- Two of these enclose a tension spring that pulls a pair of robot rods together, so that no coils lie bare above food.
- Spring: 7.1 mm across, 1.2 mm wire, with a loop at each end round a pin.
- Pins: 4.6 mm thick and 105 mm apart. The pair of covers has 9.5 mm along each pin, between a shoulder and a screw with a 9 mm flange.
- The pins draw up to 1 mm closer as the joints wear. The spring alone must carry the pull.
- The link swings on its pins at every pick and may be knocked.
- The covers must come off for a spring change and keep the loops on the pins.
- Wiped daily. 2,400 a year.

A cover that swings and gets knocked should give, so I mould it in TPU. Both halves are the same piece, which needs one mould: each has two 2 mm pegs on one side of its centre line and two holes on the other.

Each half is 4.7 mm thick, so a pair takes 9.4 of the 9.5 mm on the pin and turns freely. The outline is a dog bone with 23 mm eyes and an 11 mm waist. A half-round channel of 7.4 mm clears the spring and leaves 0.8 mm of skin over it. Round each pin a recess 16 mm wide and 0.8 mm deep gives the loop room.

The pin holes are slots, 1 mm longer than they are wide. As the joints wear, the pins move in them and the spring keeps the whole pull.

A 0.2 mm hub on each eye holds the rest of the cover that much farther from the rod beside it. The rubbing contact is small because the pin's shoulder and the screw's 9 mm flange are narrower than the hub. The sides have 3° of draft and the outer edges are rounded to 2.5 mm.

The part in build123d (millimetres):

```python
"""Link shell. Half of a link's elastic cover, with its seam at z = 0. Two of them, pegged together, shut the spring in and keep its hooks on the pins."""

from build123d import *

ROD_SPACING = 105
LINK_SPAN = 36
LINK_JOURNAL = 4.7
LINK_EYE, LINK_WAIST, LINK_BLEND, LINK_HUB, LINK_HUB_HIGH = 23, 11, 60, 16, 0.2
LINK_DRAFT, LINK_EDGE = 3, 2.5
LINK_CHANNEL, HOOK_ROOM, HOOK_ROOM_DEEP = 7.4, 16, 0.8
LINK_PEG, LINK_PEG_LONG, LINK_PEG_AT, PEG_TIGHT = 2, 2, (42, 6), 0.06
LINK_SLACK = 1  # the shells' holes are so much longer, so that only the spring pulls as the joints wear
BUSH_LONG = 17


def half(*points):
    """Half the section of a round piece, from (radius, z) corners."""
    with BuildSketch(Plane.XZ) as section:
        with BuildLine():
            Polyline(*points, close=True)
        make_face()
    return section.sketch


def bar(d, z0, z1, c, bore=0):
    """A round bar or sleeve with both ends chamfered."""
    return half((bore / 2, z0), (d / 2 - c, z0), (d / 2, z0 + c), (d / 2, z1 - c), (d / 2 - c, z1), (bore / 2, z1))


def solid_of(section):
    with BuildPart() as part:
        revolve(section, Axis.Z)
    return part.part


LINK_EYES = [(s * ROD_SPACING / 2, 0) for s in (-1, 1)]
LINK_PEGS, LINK_PEG_HOLES = ([(s * LINK_PEG_AT[0], side * LINK_PEG_AT[1]) for s in (-1, 1)] for side in (1, -1))
SHELL_HIGH = (LINK_SPAN - BUSH_LONG) / 4 - 0.05


def link_outside():
    """A dog bone with a low hub on each eye."""
    with BuildPart() as outside:
        with BuildSketch() as outline:
            Rectangle(ROD_SPACING, LINK_WAIST)
            with Locations(*LINK_EYES):
                Circle(LINK_EYE / 2)
            fillet([v for v in outline.vertices() if abs(abs(v.Y) - LINK_WAIST / 2) < 0.01], LINK_BLEND)
        extrude(amount=SHELL_HIGH - LINK_HUB_HIGH, taper=LINK_DRAFT)
        fillet(outside.edges().group_by(Axis.Z)[-1], LINK_EDGE)
        with Locations(*LINK_EYES):
            Cone(LINK_HUB / 2 + 0.4, LINK_HUB / 2, SHELL_HIGH, align=(Align.CENTER, Align.CENTER, Align.MIN))
    return outside.part


with BuildPart() as shell:
    add(link_outside())
    Cylinder(LINK_CHANNEL / 2, ROD_SPACING, rotation=(0, 90, 0), mode=Mode.SUBTRACT)
    with Locations(*LINK_EYES):
        Cylinder(HOOK_ROOM / 2, 2 * HOOK_ROOM_DEEP, mode=Mode.SUBTRACT)
    with BuildSketch():
        with GridLocations(ROD_SPACING - LINK_SLACK, 0, 2, 1):
            SlotCenterToCenter(LINK_SLACK, LINK_JOURNAL)
    extrude(amount=SHELL_HIGH, mode=Mode.SUBTRACT)
    with Locations(*LINK_PEG_HOLES):
        Cylinder(LINK_PEG / 2, 2 * (LINK_PEG_LONG + 0.2), mode=Mode.SUBTRACT)
    with Locations(*LINK_PEGS):
        add(solid_of(bar(LINK_PEG + PEG_TIGHT, -LINK_PEG_LONG, 0.3, 0.3)))

result = shell.part
```
